Under the rear edge of a sliding lid hangs a piece that carries two electrical sockets onto fixed pins on the tank. The lid is 354.3 mm wide with 2 mm corner radii, and the piece is cemented to its underside. The sockets have 3/8-24 UNF threads and sit 159.5 mm either side of the middle, 16 mm below that underside. Round each pin is a shroud, 30 mm outside and 22 mm inside, concentric with the socket; the piece lands on both shrouds when the lid is shut. Opening and shutting take up to 30 N, and the user may push or pull on this piece anywhere. Leads must be replaceable. 400 a year are needed.

The strip is a bracket, a stop and a handle in one. I rout it from 6.35 mm acrylic, which cements to the lid and gives each socket thread 6.35 / 1.058 = 6 turns. Tapped holes let a worn lead be unscrewed.

It is 32 mm deep, so with the sockets 16 mm down it reaches 1 mm past the shrouds' lower rims and lands on their whole faces. Its length is 350.3 mm, the straight part of the lid's rear edge between the corner radii.

The worst pull is 30 N at the lower edge: 30 x 32 = 960 N mm on a joint 350 mm long and 6.35 mm wide, or 0.4 MPa in the cement. If a pull at one end loaded only 50 mm of the joint, it would still be just 3 MPa. The two lower corners are rounded to 2 mm for the hand; the upper edge stays square for the joint.

The part in OpenSCAD (millimetres):

```openscad
// Lid strip.

$fn = 96;

THIN = 6.35;
THICK = 12.7;
LENGTH = 368;
REBATE_Z = 74.5;
REBATE_DEPTH = 6.35;
POLE_X = 159.5;
POLE_Z = 58.5;
SOCKET_D = 9.525;
LID_W = LENGTH - 2 * (THICK - REBATE_DEPTH) - 1;
LID_R = 2;
STRIP_H = 32;
STRIP_HOLE = STRIP_H - (REBATE_Z - POLE_Z);

eps = 0.01;

// Rectangle with its two lower corners rounded
module outline() {
    w = LID_W - 2 * LID_R;
    hull() {
        for (x = [-1, 1])
            translate([x * (w / 2 - LID_R), LID_R])
                circle(r = LID_R);
        translate([-w / 2, LID_R])
            square([w, STRIP_H - LID_R]);
    }
}

module strip() {
    difference() {
        linear_extrude(height = THIN)
            outline();
        for (x = [-POLE_X, POLE_X])
            translate([x, STRIP_HOLE, -eps])
                cylinder(d = SOCKET_D, h = THIN + 2 * eps);
    }
}

strip();
```
